This piece carries the output of a robot's shoulder gear into the next link: 353 N m at peak, and 892 N m in a rare shock. 1,600 are needed a year. Heights count from the face on which it rests in the link's collar. That collar has a 137 mm bore, 13 mm deep, and a 133 mm throat behind it. Sixteen radial M4 screws come through it at 7 mm height, the first at 11.25°, and it has a slot for a 3 mm clocking dowel at 0° and 10 mm height. The gear's output ring, 110 mm across, starts at 7 mm height and has sixteen M5 threads on a 100 mm circle, the first at 0°; an O-ring in its face seals there. A 45 x 58 x 7 bearing reaches 7 mm out of the gear and needs a 1 mm wave washer under it. A centre tube with a 25.06 mm foot is pressed in on the axis.

Every face here is round and must run true to the gear, so the flange is turned and then drilled. The radial screws hold in threads cut straight into it, which is why I take 7075-T6.

The rim is 136.92 mm across, an easy slip fit in the collar. A 110 mm recess, 6 mm deep, centres the gear. Between them the rim is 13.5 mm thick, enough for M4 threads 11 mm deep that stay closed at the bottom. Their holes are drilled 12.4 mm deep and must end flat: a 118° drill point would leave only 0.1 mm to the recess.

The web behind the gear is 7 mm thick, with sixteen 5.5 mm holes. At 353 N m each M5 screw carries 353 / 0.05 / 16 = 441 N, and in the 892 N m shock 892 / 0.05 / 16 = 1,115 N. Friction under the gear must hold that, so the screws are class 12.9, tightened to 10 N m: each clamps with some 10 kN, which holds 1,500 N at a friction of 0.15. Class 8.8, with some 6 kN, would hold only 900 N and slip. The bearing's seat is 58.02 mm across and 8 mm deep, for bearing and washer; the bearing slides in it, so the washer can take up end play. That seat is deeper than the web, so a 64 mm boss stands out behind it and gives the centre tube 4.5 mm of press length.

The part in CadQuery (millimetres):

```python
"""Shoulder output flange. Z = 0 lies 2 mm below the face on which it rests in the collar, on the boss's side."""

import cadquery as cq
from math import cos, hypot, radians, sin

BEARING_SLIP = 0.02
DOWEL_PRESS = 0.02
SPIGOT_PLAY = 0.08
LEAD_IN = 0.5
PITCH = {2: 0.4, 3: 0.5, 4: 0.7, 5: 0.8, 6: 1, 8: 1.25, 10: 1.5}
CLEARANCE = {2: 2.4, 3: 3.4, 4: 4.5, 5: 5.5, 6: 6.6, 8: 9, 10: 11}


class SHOULDER_COLLAR:
    high = 15
    bore = 137
    seat = 2
    screw = 4
    screws = 16
    screw_z = 9


class SEAM_DOWEL:
    d = 3
    under_rim = 3
    hole = 4


class LARGE:
    journal = 25  # at both ends of the centre tube


class SHOULDER:
    collar = SHOULDER_COLLAR
    brake = LARGE
    screw = 5
    output_z = 9
    output_d = 110
    output_circle = 100
    output_screws = 16
    bearing_d = 58  # ISO 15 series 618


class BEARING_SPRING:
    high = 1


BEARING_WIDTH = 7
FLANGE_BOSS = 3.5


def chamfered(corners):
    """(radius, z) points from (diameter, z) corners; a third number chamfers that corner."""
    points = []
    for before, (d, z, *size), after in zip(corners[-1:] + corners[:-1], corners, corners[1:] + corners[:1]):
        for other in (before, after) if size else ():
            share = size[0] / hypot((other[0] - d) / 2, other[1] - z)
            points.append((d / 2 + share * (other[0] - d) / 2, z + share * (other[1] - z)))
        if not size:
            points.append((d / 2, z))
    return points


def tapped(place, d, depth, pitches=3):
    """A blind thread down from the workplane, drilled some pitches deeper."""
    thread = place.circle(d / 2).extrude(-depth)
    drill = place.circle((d - PITCH[d]) / 2).extrude(-(depth + pitches * PITCH[d]))
    return thread.union(drill)


def radial(angle, radius, z):
    """A workplane on a cylinder, with its Z pointing outward."""
    x, y = cos(radians(angle)), sin(radians(angle))
    return cq.Workplane(cq.Plane(origin=(radius * x, radius * y, z), xDir=(0, 0, -1), normal=(x, y, 0)))


def collar_screws(collar, radius):
    return [radial(360 * (k + 0.5) / collar.screws, radius, collar.screw_z) for k in range(collar.screws)]


def seam_dowel(collar):
    """Where the clocking dowel leaves the spigot."""
    return radial(0, collar.bore / 2, collar.high - SEAM_DOWEL.under_rim)


def output_flange_section(joint):
    collar, tube = joint.collar, joint.brake.journal
    rim, boss, seat = collar.bore - SPIGOT_PLAY, joint.bearing_d + 6, joint.bearing_d + BEARING_SLIP
    return [
        (tube, -FLANGE_BOSS), (boss, -FLANGE_BOSS, 1.5), (boss, collar.seat), (rim, collar.seat, LEAD_IN), (rim, collar.high, 0.3),
        (joint.output_d, collar.high, LEAD_IN), (joint.output_d, joint.output_z), (seat, joint.output_z, LEAD_IN),
        (seat, tube_seat_z(joint)), (tube, tube_seat_z(joint), 0.1),
    ]


def tube_seat_z(joint):
    return joint.output_z - BEARING_WIDTH - BEARING_SPRING.high


def flange_thread(joint):
    return (joint.collar.bore - joint.output_d) / 2 - 2.5


joint = SHOULDER

collar = joint.collar
flange = (
    cq.Workplane("XZ")
    .polyline(chamfered(output_flange_section(joint)))
    .close()
    .revolve(360, (0, 0, 0), (0, 1, 0))
)
flange = flange.cut(
    cq.Workplane("XY")
    .polarArray(joint.output_circle / 2, 0, 360, joint.output_screws)
    .circle(CLEARANCE[joint.screw] / 2)
    .extrude(collar.high)
)
for place in collar_screws(collar, collar.bore / 2):
    flange = flange.cut(tapped(place, collar.screw, flange_thread(joint), 2))
flange = flange.cut(seam_dowel(collar).circle((SEAM_DOWEL.d - DOWEL_PRESS) / 2).extrude(-SEAM_DOWEL.hole))

result = flange
```
